- Stops sleeves and hanging cords from knocking off a breaker on the front of a rack power unit. A finger must still be able to work it.
- Datum: centre of the breaker's opening, z outward from the case's front (mm).
- The opening is 28x16 in 1.2 steel, with the breaker right behind.
- The handle is 6.4 wide and pivots at z -3 on a hub of radius 9. Its tip, of radius 2.75, is centred 19 from the pivot. It swings 41° to either side: -x is on, +x is off.
- Breaker screws, M3, at x ±26.2. The right one's washer starts at x 23.2 and must stay free.
- Room: x -36 to 23, y ±20.
- Knock: 100 N from above or below.
- Two per unit, 8,000 a year.

Only the on side needs cover, so the guard is a 2.5 mm plate with an open-fronted hood round its left half, moulded in PBT-GF30 V0.

Switched on, the handle's tip reaches 14.1 mm off the front. The hood is 14.5 mm high there and slopes down to 3.3 mm toward the pivot, following the handle. Inside it is 16.8 mm wide, which leaves about 5 mm on either side of the handle for fingertips. That is tight, above all with gloves, and is to be tested.

The plate's slot is an arc of 10 mm radius about the pivot, 1 mm clear of the hub, and 7.6 mm wide.

The left breaker screw holds the guard, so the case needs no more holes. Two ribs, 1 mm deep, fit the opening with 0.2 mm a side and stop it turning. With 100 N at the rim, spread along a side wall's root, bending in a wall of 1.4 mm would be about 100 x 12 / 6.9 = 174 MPa, a third more than the 130 MPa or so at which PBT-GF30 V0 breaks in tension. The end wall helps, but can't be counted on for that much. The side walls are therefore 2 mm thick, and the plate is 20.8 mm wide, so that the extra lies outside and takes no room from the fingers. That brings bending down to about 100 x 12 / 14.2 = 85 MPa, which is still to be tested. The end wall stays at 1.4 mm: such a knock runs along it, and it stands between the screw's washer and the fingertip behind the handle, which both need their room.

The model, in FreeCAD:

```python
"""Handle guard."""

import math

import FreeCAD as App
import Part
from FreeCAD import Vector

SHEET = 1.2
M3_CLEAR = 3.4
DRAFT, PLAY = 0.6, 0.2  # draft of the mouldings, and their play a side
RIB = 1.4
BREAKER_SCREWS = 52.4
PIVOT_Z = -3
GUARD_PLAY = 0.6
GUARD_SLOT_R = 10
HANDLE_W = 6.4
OPENING_L, OPENING_W, OPENING_R = 28, 16, 1  # opening in the case
PLATE_X0, PLATE_X1, PLATE_W, PLATE_T = -29.3, 14.7, 20.8, 2.5
HOOD_X0, HOOD_KNEE, HOOD_X1, HOOD_H, HOOD_TOE, HOOD_WALL = -22.3, -11, -0.4, 14.5, 3.3, 1.4
HOOD_SIDE = 2  # its side walls, thicker than the end wall: they take a knock from above or below


def drafted(length, width, height, draft, origin):
    """A block on origin, its sides leaning in by draft over its height."""
    lean = abs(height) * math.tan(math.radians(draft))
    x, y = length / 2, width / 2
    block = Part.makeWedge(
        -x, 0, -y, -y + lean, -x + lean,
        x, abs(height), y, y - lean, x - lean,
    )
    # a wedge rises along Y: stand it up, or hang it down
    turn = App.Rotation(Vector(1, 0, 0), math.copysign(90, height))
    block.Placement = App.Placement(Vector(*origin), turn)
    return block


hood_l = HOOD_X1 - HOOD_X0
hood = drafted(hood_l, PLATE_W, HOOD_H, DRAFT, ((HOOD_X0 + HOOD_X1) / 2, 0, 0))
hood = hood.cut(
    drafted(
        hood_l,
        PLATE_W - 2 * HOOD_SIDE,
        HOOD_H,
        -DRAFT,
        (HOOD_X0 + HOOD_WALL + hood_l / 2, 0, PLATE_T),
    )
)
slope = Part.makePolygon(
    [
        Vector(HOOD_KNEE, -PLATE_W, HOOD_H),
        Vector(HOOD_X1, -PLATE_W, HOOD_TOE),
        Vector(HOOD_X1, -PLATE_W, HOOD_H),
        Vector(HOOD_KNEE, -PLATE_W, HOOD_H),
    ]
)
hood = hood.cut(Part.Face(slope).extrude(Vector(0, 2 * PLATE_W, 0)))

plate = drafted(PLATE_X1 - PLATE_X0, PLATE_W, PLATE_T, DRAFT, ((PLATE_X0 + PLATE_X1) / 2, 0, 0))
guard = plate.fuse(hood)
rib_y = (OPENING_W - 2 * PLAY - RIB) / 2
for y in (-rib_y, rib_y):  # ribs locate it in the case's opening
    guard = guard.fuse(drafted(OPENING_L - 3 * OPENING_R, RIB, PLAY - SHEET, 3, (0, y, 0)))
slot_w = HANDLE_W + 2 * GUARD_PLAY
guard = guard.cut(  # slot for the handle's throw
    Part.makeCylinder(GUARD_SLOT_R, slot_w, Vector(0, -slot_w / 2, PIVOT_Z), Vector(0, 1, 0))
)
guard = guard.cut(
    Part.makeCylinder(M3_CLEAR / 2, PLATE_T + 2, Vector(-BREAKER_SCREWS / 2, 0, -1))
)

result = guard.removeSplitter()
Part.show(result)
```
